Please design the floor of a 5-inch quadcopter frame. We need 2,000 a year. Datum: middle of the board stack, x forward, y left, in mm.

It carries four arms from below. M3 screws come down through it at (±26.8, ±31.9), with nuts underneath, and up through it at (±28.5, ±12.5) and (±15.25, ±15.25). Four 6 mm standoffs stand on it at (65, ±12.5) and (−76.5, ±10.8), also on M3 screws from below.

Boards use M2 holes 20 square about the datum. A video transmitter sits at x = −52, on 30.5 square M3 or 20 square M2, or under cable ties up to 5 wide.

Two upright camera plates, 1.5 thick and centred on y = ±11.75, each drop two tabs into it. The tabs are 6 long and 2 deep, at x = 42.2 and 53.2. Our finest cutter is 1 mm.

At full throttle each arm pulls up with about 41 N at its outermost screw and presses down with about 26 N near the middle. Expect stones and wet grass underneath.

The floor has to be stiff, light and indifferent to wet, and every feature runs straight through it. That suits 2 mm carbon/epoxy sheet, drilled and routed in one set-up with the underside up. That face gets the 0.4 mm edge chamfer, and the 0.3 mm lead-ins through which most of the screws enter.

The outline follows the screws. Lobes of 5 mm radius surround the outer arm screws and leave 3.4 mm of wall where the arms pull. The standoff ears are 3.5 mm in radius at the nose and 3.2 mm at the tail. Between them the edge is hollowed to save mass. The plate ends up 151 mm long and 74 mm wide.

The camera slots measure 6.2 × 1.7 mm, 0.2 mm over the tabs each way. Reliefs of 0.55 mm radius let a 1 mm cutter clear their corners. Four slots of 5.6 × 1.8 mm take the cable ties. Chevrons and small windows along the middle remove more mass.

The part in CadQuery (millimetres):

```python
"""Bottom plate."""

import math
import cadquery as cq

ARM_ANGLE = 50  # from the centre line: a squashed X
ARM_SCREW_R = 41.7
NOSE_POST = (65, 12.5)
MID_POST = (28.5, 12.5)
TAIL_POST = (-76.5, 10.8)
STACK = 30.5  # flight controller pattern 30.5 x 30.5, M3
SMALL_STACK = 20  # flight controller pattern 20 x 20, M2
TAIL_STACK_X = -52  # both patterns again, for the video transmitter
M3_HOLE = 3.2
M2_HOLE = 2.2
LEAD_IN = 0.3  # at the mouths of the screw holes
PLATE_T = 2
CAMERA_T = 1.5
EDGE_CHAMFER = 0.4
OVER = (180, 0, 0)


def swap(a, b):
    """From (forward, sideways) on the frame to (along, across) on an arm, and back."""
    c, s = math.cos(math.radians(ARM_ANGLE)), math.sin(math.radians(ARM_ANGLE))
    return a * c + b * s, a * s - b * c


def pair(x, y):
    return [(x, y), (x, -y)]


def four(x, y):
    return pair(x, y) + pair(-x, y)


def both_sides(half):
    """The whole outline from its left half, nose to tail."""
    return half + [(x, -y, r) for x, y, r in reversed(half) if y]


def aft(circles):
    """The same stretch of outline behind the middle."""
    return [(-x, y, r) for x, y, r in reversed(circles)]


SHANK_W = 10
ARM_SCREW = swap(ARM_SCREW_R, 0)
NECK_R = 9
LOBE = (*ARM_SCREW, SHANK_W / 2)
NECK = (*swap(40, SHANK_W / 2 + NECK_R), -NECK_R)
BAY = (0, 32.2, -15)
STACK_SCREW = (STACK / 2, STACK / 2)
CLAMP_SPOTS = (ARM_SCREW, MID_POST, STACK_SCREW)
CLAMP_HOLES = [hole for spot in CLAMP_SPOTS for hole in four(*spot)]
SMALL_HOLES = four(SMALL_STACK / 2, SMALL_STACK / 2)
END_POSTS = pair(*NOSE_POST) + pair(*TAIL_POST)
VENT_W = 2
VENT_R = VENT_W / 2
CHEVRON = (4.4, 7)  # the tip of a leg, from the apex
CROSS_VENT = both_sides([(-0.7, 0, 8), (5.9, 2.8, VENT_R), (3, 0, VENT_R)])
CAMERA_GAP = 22  # between the two camera plates, for a mini camera
TAB_PLAY = 0.2  # the tabs only locate the camera plates, which are clamped between this plate and the frame's top plate
RELIEF_R = 0.55  # corner reliefs for a 1 mm cutter
FOOT_TABS, FOOT_TAB_L = (42.2, 53.2), 6
NOSE_EAR = (*NOSE_POST, 3.5)
TAIL_NOTCH = (-80, 0, -4.2)
STACK_EAR_R = 2.8
BOTTOM_OUTLINE = both_sides([
    (67.3, 0, 3), (70.4, 8.6, -3), NOSE_EAR, (57, 35.4, -20), (32.9, 20.9, -5.5),  # nose
    NECK, LOBE, BAY, *aft([NECK, LOBE]), (-31.7, 20.5, -4.2),  # arm clamp
    (TAIL_STACK_X + STACK / 2, STACK / 2, STACK_EAR_R), (-41.6, 16, -2), (-61.5, 17, -3),
    (TAIL_STACK_X - STACK / 2, STACK / 2, STACK_EAR_R), (-72.1, 16, -2),
    (*TAIL_POST, 3.2), (-82.7, 7.6, -3), (-80.2, 4.9, 0.6), TAIL_NOTCH,  # tail
])
NOSE_WINDOW = both_sides([(62.3, 0, 3), (61, 6.8, VENT_R), (61.7, 0, 7.5)])
TAIL_WINDOW = both_sides([(-51.8, 0, VENT_R), (-62, 3.7, VENT_R), (-67.7, 0, VENT_R)])
ARROW_VENT = both_sides([(18.3, 0, 0), (20.8, 6.8, VENT_R), (15, 0, VENT_R)])
BOTTOM_PITCH = 6.5
FRONT_CHEVRONS = [30 + k * BOTTOM_PITCH for k in range(3)]
REAR_CHEVRONS = [-27.8 - k * BOTTOM_PITCH for k in range(3)]
TIE_SLOTS = pair(TAIL_STACK_X, SMALL_STACK / 2) + pair(-68.8, 7.9)
TIE_SLOT = (5.6, 1.8)


def slab(circles):
    """A plate's thickness of the area inside the circles and their tangents."""
    runs = []
    for (ax, ay, ra), (bx, by, rb) in zip(circles, circles[1:] + circles[:1]):
        dx, dy = bx - ax, by - ay
        heading = math.atan2(dy, dx) - math.asin((rb - ra) / math.hypot(dx, dy))
        c, s = math.cos(heading), math.sin(heading)
        runs.append(((ax + ra * s, ay - ra * c), (bx + rb * s, by - rb * c)))
    wire = cq.Workplane("XY").moveTo(*runs[0][0])
    for (_, end), (onward, _) in zip(runs, runs[1:] + runs[:1]):
        wire = wire.lineTo(*end)
        if math.dist(end, onward) > 1e-6:
            wire = wire.tangentArcPoint(onward, relative=False)
    return wire.close().extrude(PLATE_T)


def repeat(tool, places):
    """A copy of the tool at each place on the stack."""
    return places.eachpoint(lambda loc: tool.val().moved(loc))


def chevron(width):
    """A V-shaped vent with its apex on the origin, open toward +x."""
    crook = width / 2 / math.cos(math.atan2(*CHEVRON))
    return slab(both_sides([(crook, 0, 0), (*CHEVRON, width / 2), (0, 0, width / 2)]))


def cross_vents():
    return repeat(slab(CROSS_VENT), cq.Workplane("XY").polarArray(0, 0, 360, 4))


def tab_spots(places):
    return [spot for x in places for spot in pair(x, (CAMERA_GAP + CAMERA_T) / 2)]


def tab_slots(places, tab):
    """Slots for the tabs of both camera plates, relieved in their corners."""
    x, y = (tab + TAB_PLAY) / 2, (CAMERA_T + TAB_PLAY) / 2
    r = RELIEF_R
    slot = (
        cq.Workplane("XY")
        .moveTo(-x, -y)
        .threePointArc((-x + r, -y - r), (-x + 2 * r, -y))
        .lineTo(x - 2 * r, -y)
        .threePointArc((x - r, -y - r), (x, -y))
        .lineTo(x, y)
        .threePointArc((x - r, y + r), (x - 2 * r, y))
        .lineTo(-x + 2 * r, y)
        .threePointArc((-x + r, y + r), (-x, y))
        .close()
        .extrude(PLATE_T)
    )
    return repeat(slot, cq.Workplane("XY").pushPoints(tab_spots(places)))


plate = slab(BOTTOM_OUTLINE).faces("<Z").edges().chamfer(EDGE_CHAMFER)

front_chevron = chevron(VENT_W)
rear_chevron = front_chevron.rotate((0, 0, 0), (0, 0, 1), 180)
vents = [
    slab(NOSE_WINDOW),
    slab(TAIL_WINDOW),
    cross_vents(),
    tab_slots(FOOT_TABS, FOOT_TAB_L),
    repeat(slab(ARROW_VENT), cq.Workplane("XY").polarArray(0, 0, 360, 2)),
    repeat(front_chevron, cq.Workplane("XY").pushPoints([(x, 0) for x in FRONT_CHEVRONS])),
    repeat(rear_chevron, cq.Workplane("XY").pushPoints([(x, 0) for x in REAR_CHEVRONS])),
    cq.Workplane("XY").pushPoints(TIE_SLOTS).slot2D(*TIE_SLOT).extrude(PLATE_T),
]
for vent in vents:
    plate = plate.cut(vent)

# screw holes, from underneath
plate = (
    plate.transformed(rotate=OVER)
    .pushPoints(CLAMP_HOLES + END_POSTS)
    .cskHole(M3_HOLE, M3_HOLE + 2 * LEAD_IN, 90)
    .pushPoints(SMALL_HOLES + [(TAIL_STACK_X + x, y) for x, y in SMALL_HOLES])
    .hole(M2_HOLE)
    .pushPoints([(TAIL_STACK_X + x, y) for x, y in four(*STACK_SCREW)])
    .hole(M3_HOLE)
)

result = plate
```
